Design the bottom plate of the tapered box that carries a dredging nozzle at the end of a boom.

Datum is the middle of the floor's rear edge. The box's inside lower corners lie 606 mm to each side there, and 390 mm to each side at the front, 1,770 mm ahead. End plates close on the floor at both places, and a bulkhead's rear face stands at 1,190 mm. Inside, the box is 1,006 mm high at the rear and 770 mm at the front. It hangs on two pivots, 390 mm behind the datum and 181 mm above the floor's inner face. Two cylinders hold it by eyes over its roof, 1,040 mm ahead of the datum and 1,100 mm above that face; with the box level they slope down forward at 22°.

If the nozzle is set down on rock, 196 kN pushes up at a point 4,020 mm ahead of the datum. A suction hose moves in the space behind the bulkhead; sand and water that collect there with the nose down must get out. One a year.

An upward push at the nozzle stretches the floor, so it is first of all a tension plate. Near the bulkhead the moment is 196 kN × 2.95 m = 578 kN m. Over a box height of about 0.86 m the floor pulls with 670 kN. I use 25 mm S355, which gives about 30 MPa there, and much the same at the front end, because the width shrinks along with the moment. At the rear end it is only about 16 MPa: the cylinders push with 624 kN, so the pivots pull back with 580 kN, and the floor's share of that is 490 kN. The thickness is also there for scraping over stones.

The outline is a trapezium cut exactly to the box's inside corners, 1,212 mm wide at the rear and 780 mm at the front. Floor and sides then meet edge to edge and leave an open groove outside, which the weld fills from the easy side.

One 70 mm drain hole lies on the centre line at 1,070 mm, its edge 85 mm behind the bulkhead. With the nose down, that is where the sand settles.

CAD program (build123d, mm):

```python
"""Front floor. The hole drains the section.

The plate's origin is the front left corner of its inner face; x runs to the right, y to the rear and z down, out of the box.
The constants are places on the whole machine: u runs forward from its slew axis, and the brief's datum lies at u = 7810 and height 120."""

import math
from collections import namedtuple
from build123d import *

BEVEL, ROOT_FACE = 30, 4  # plates are spliced by a double-V weld of full penetration, ground flush
EDGE_BREAK = 0.5  # ground onto the cut edges that stand free, before blasting
HULL_REAR = 9650
FRONT_T = 25
FRONT_LOW = 120
FRONT_REAR, FRONT_NOSE = (7810, 606, 1126), (9580, 390, 890)  # u, half width, top
FRONT_DRAIN = (8880, 70)
Z = Vector(0, 0, 1)


def symmetric(half):
    """A closed outline from its half on the +x side."""
    return [*half, *[(-p[0], *p[1:]) for p in reversed(half)]]


Facet = namedtuple("Facet", "corners thick place")
Flat = namedtuple("Flat", "place thick")  # a plate's place; its twin on the other side is the same plate turned over


def facet(corners, thick, outward):
    """One plate of a faceted shell, from its inner corners (across, forward, up). The seams are open corner welds."""
    points = [Vector(v, -u, z) for v, u, z in corners]
    normal = (points[1] - points[0]).cross(points[2] - points[1]).normalized()
    plane = Plane(points[0], x_dir=points[1] - points[0], z_dir=normal if normal.dot(outward) > 0 else -normal)
    return Facet([tuple(plane.to_local_coords(p))[:2] for p in points], thick, Flat(Location(plane), thick))


FRONT_CORNERS = [(FRONT_REAR[1], FRONT_REAR[0], FRONT_LOW), (FRONT_NOSE[1], FRONT_NOSE[0], FRONT_LOW), (FRONT_NOSE[1], FRONT_NOSE[0], FRONT_NOSE[2]), (FRONT_REAR[1], FRONT_REAR[0], FRONT_REAR[2])]
FRONT_FLOOR = facet(symmetric(FRONT_CORNERS[:2])[1:] + [FRONT_CORNERS[0]], FRONT_T, -Z)


def outline(corners, radius=0):
    """A polygon, with its corners rounded if a radius is given."""
    turn = sum(a[0] * b[1] - a[1] * b[0] for a, b in zip(corners, corners[1:] + corners[:1]))
    with BuildSketch() as sketch:
        Polygon(*(corners if turn > 0 else corners[::-1]), align=None)
        if radius:
            fillet(sketch.vertices(), radius)
    return sketch.sketch


def plate(shape, thick, holes=(), windows=(), splice=None, broken=False, slots=()):
    """A flat plate on z = 0, with round holes (x, y, d) and windows. splice (X or Y, place) is the edge that is bevelled for a butt weld.

    broken chamfers outline and windows; slots are filled by welds, and stay square."""
    with BuildPart() as part:
        with BuildSketch():
            add(shape)
            for window in windows:
                add(window, mode=Mode.SUBTRACT)
            for d in {hole[2] for hole in holes}:
                with Locations([hole[:2] for hole in holes if hole[2] == d]):
                    Circle(d / 2, mode=Mode.SUBTRACT)
        extrude(amount=thick)
        if broken:
            rims = [wire for face in part.faces().filter_by(Plane.XY) for wire in (face.outer_wire(), *face.inner_wires().filter_by(lambda wire: len(wire.edges()) > 1))]
            chamfer([edge for wire in rims for edge in wire.edges()], EDGE_BREAK)
        if slots:
            with BuildSketch():
                add(slots)
            extrude(amount=thick, mode=Mode.SUBTRACT)
        if splice:
            way, at = splice
            deep = (thick - ROOT_FACE) / 2
            wide = deep * math.tan(math.radians(BEVEL))
            with BuildSketch(Plane(way * at, x_dir=way, z_dir=way.cross(Z))):
                add([outline([(-wide, face), (wide, face), (0, root)]) for face, root in ((0, deep), (thick, thick - deep))])
            extrude(amount=HULL_REAR, both=True, mode=Mode.SUBTRACT)
    return part.part


def broken_outside(blank, outward=Z):
    """A shell plate with the edges of its outer face broken; the inner ones are the roots of its welds."""
    with BuildPart() as part:
        add(blank)
        chamfer([edge for edge in part.edges().group_by(Axis((0, 0, 0), outward))[-1] if not edge.is_closed], EDGE_BREAK)
    return part.part


one = FRONT_FLOOR
u = FRONT_DRAIN[0]
z = FRONT_LOW
d = FRONT_DRAIN[1]

at = Plane(one.place.place).to_local_coords(Vector(0, -u, z))

result = broken_outside(plate(outline(one.corners), one.thick, [(at.X, at.Y, d)]))
```
